- A raised frame for the brand badge on the side of a sports machine. The same frame serves every brand; only the badge changes.
- Badge: self-adhesive film disc, 43 mm across and 0.5 mm thick.
- Behind it: a moulded ABS cover, 2.5 mm thick, with two 3.5 mm holes 12 mm either side of the badge's centre on a level line. Seen from the front, its flat face ends in a 5 mm edge radius 24 mm to the left of the badge's centre, from 8 mm below that centre downward; to the right it stays flat for 40 mm.
- No load beyond knocks and wiping. Indoors.
- It should look like metal and must not be levered off easily by a fingernail.
- 2,000 a year.

This is trim, so ABS is enough: it glues well to an ABS cover and takes silver paint.

The bezel is a 58 mm disc, 4.5 mm high. Its side leans 5° and its front edge has a 2.5 mm radius, which gives a fingernail little to pull on where the back lies flat on the cover. A 2 mm deep recess with a 30° flank narrows to 43.7 mm at its floor. The flank guides the 43 mm film to the centre, and the film then lies 1.5 mm below the rim, which shields its edge from knocks. A wiping cloth still reaches the film.

Two 3 mm pegs drop into the 3.5 mm holes. They set the bezel's position and stop it turning while the adhesive sets; the 0.5 mm of play means they never bind. They are 3 mm long, so they pass right through the cover's wall.

The place of the cover's holes decides whether the whole back lies on the flat. Where the brief has them, the bezel reaches 29 mm from the centre but the flat ends 24 mm to the left, and at the lower left a gap of up to 2 mm opens behind the rim, enough for a fingernail. The cover's designer is therefore asked to move both holes 6 mm to the right. Bezel and badge move with them, so the flat then reaches 24 + 6 = 30 mm to the left and 40 - 6 = 34 mm to the right, past the bezel's 29 mm on both sides. The bezel itself stays the same, and it meets the fingernail need only on a cover with the moved holes.

CAD program (CadQuery, mm):

```python
"""Badge bezel."""

import math
import cadquery as cq

WALL = 2.5
PEG_D = 3
BADGE_D = 58
BADGE_DISC_D = 43
BADGE_PEGS = [(-12, 0), (12, 0)]

HEIGHT = 4.5
POCKET_R = (BADGE_DISC_D + 3) / 2
POCKET_DEPTH = HEIGHT - WALL

bezel = (
    cq.Workplane("XY")
    .circle(BADGE_D / 2)
    .extrude(HEIGHT, taper=5)
    .faces(">Z")
    .edges()
    .fillet(2.5)
)

# pocket for the badge disc, narrowing by 30 degrees towards its floor
pocket = cq.Solid.makeCone(
    POCKET_R - POCKET_DEPTH * math.tan(math.radians(30)),
    POCKET_R,
    POCKET_DEPTH,
    pnt=cq.Vector(0, 0, WALL),
)
bezel = bezel.cut(cq.Workplane(obj=pocket))

pegs = cq.Workplane("XY").pushPoints(BADGE_PEGS).circle(PEG_D / 2).extrude(-3)

result = bezel.union(pegs)
```
